Two cabinet doors meet in the middle of a welded frame, and both slam latches need something to catch on. Design that piece.

Measure depth from the doors' front face. The frame's bottom and top rails are 50 mm square tubes with 6 mm corner radii. Their front faces lie 20 mm deep, and the gap between them is 498 mm high. The cabinet's floor, a 2 mm sheet slid in from behind after welding, lies on the bottom rail with its front edge 30 mm deep. The latch bolts sit 2 mm above mid-height, and their holding faces are 30.2 mm deep. Measured from the centre line, the bolt tips stand at 22 mm on either side when shut and at 32 mm when drawn back. Each bolt needs a catch of at least 5 mm, and the doors must swing clear.

Someone may tug each locked door with 100 N. Indoor use; 20 a year.

Both latches can share one upright bar, 498 mm long, welded between the rails. It is laser-cut from 4 mm S235 plate, with no bends or holes.

Width follows from the bolts. At 60 mm the edges lie 30 mm from the centre line, so a shut bolt catches by 8 mm and a drawn one clears by 2 mm.

Depth follows from the tubes. Their flat begins 6 mm behind the front face, 26 mm deep. With the bar's front there, 4 mm of thickness puts its back at 30 mm, 0.2 mm in front of the bolts. The floor's edge comes right up to that back, so the bar's foot is welded along its front and its two narrow edges, with no bead behind.

Two tugs make 200 N near the middle. With welded ends the moment is 200 × 498/8 = 12,450 N mm. Over a section modulus of 60 × 4²/6 = 160 mm³ that is 78 MPa. The bar gives about 2 mm, which the 8 mm catch doesn't notice because the bolts move with it. Even if the foot, with no weld behind, gave like a hinge, the moment would be 3/16 × 200 × 498 = 18,675 N mm. That is 117 MPa, half of S235's yield, and about 3 mm of give.

The model, in CadQuery:

```python
"""Door strike, upright along z. Its origin is the middle of the bar, 28 mm behind the doors' front face."""

import cadquery as cq


class Block:
    """The room that a piece fills in the machine. The piece's own origin is the middle of it."""

    def __init__(self, x, y, z):
        self.x, self.y, self.z = (sum(span) / 2 for span in (x, y, z))
        self.dx, self.dy, self.dz = (high - low for low, high in (x, y, z))


def pair(middle, apart):
    return (middle - apart / 2, middle + apart / 2)


WIDTH = 1300
FRAME = Block(pair(0, WIDTH), (-580, 598), (92, 690))
TUBE = 50
BAY = Block(pair(0, WIDTH - 2 * TUBE), pair(FRAME.y, FRAME.dy - 2 * TUBE), pair(FRAME.z, FRAME.dz - 2 * TUBE))
STRIKE = (60, 4)

result = cq.Workplane("XY").box(*STRIKE, BAY.dz)
```
